Each limb of a transformer core has two flat ties, one in front and one behind, that hold the upper and lower yoke clamps together against the springs pressing the coils. Hot, four springs press each limb's coils with 6.7 kN each, so one tie carries 13.4 kN. It works in hot, still air inside a closed tank.

Distances are from the limb's centre. The tie lies on an insulated flat face 91 mm out, and must fit inside the coil's cylinder, whose bore has a radius of 99 mm. Each clamp has a fixed pin of 19.6 mm diameter, at z = +360 and z = -360, which reaches to 0.2 mm from the insulated face. Around the pins the tie lies in notches 42 mm wide, which end 34 mm beyond the pins' centres.

Allow for 1,800 a year.

There are only 8 mm between the insulated face and the bore, and less toward the sides, so the tie must be thin and strong. I use S355 flat bar, 40 × 5 mm. Its corners lie √(20² + 96²) = 98.1 mm from the limb's centre. At 6 mm thick they would lie at 99.04 mm and foul the cylinder.

The 40 mm width leaves 1 mm on each side in the notches. The weakest section is across a pin hole: 13,400 / ((40 - 20) × 5) = 134 MPa, well within S355.

The holes are 20 mm, 720 mm apart. Their 0.4 mm of play on the pins lets a clamp be pushed on sideways, with no bolt head or nut, for which there is no room. The bar runs 30 mm past each hole's centre, 4 mm short of the notch's end. The steel left there shears at 13,400 / (2 × 20 × 5) = 67 MPa.

Sawing and drilling two holes is all the work; paint protects it.

The part in build123d (millimetres):

```python
"""Tie plate, drawn lying flat: the limb's z runs along y here, and z = 0 is the side that lies on the insulated face."""

from build123d import *

CORE_STEPS = [(180, 30), (160, 51), (135, 66), (100, 81), (60, 90)]  # width of the sheets, and how far their packet reaches from the middle
WINDOW_H = 540
TIE_W = 40
TIE_T = 5
TIE_END = 30
TIE_PIN = 20
YOKE_H = CORE_STEPS[0][0]
YOKE_Z = (WINDOW_H + YOKE_H) / 2  # from the middle of the core
ON = (Align.CENTER, Align.CENTER, Align.MIN)
YOKE_HOLES = [(0, -YOKE_Z), (0, YOKE_Z)]  # in what reaches from clamp to clamp
length = TIE_W
width = 2 * (YOKE_Z + TIE_END)
thickness = TIE_T
holes = YOKE_HOLES
d = TIE_PIN
corner = 0

with BuildPart() as piece:
    Box(length, width, thickness, align=ON)
    if corner:
        fillet(piece.edges().filter_by(Axis.Z), corner)
    if holes:
        with Locations(*holes):
            Hole(d / 2)

result = piece.part
```
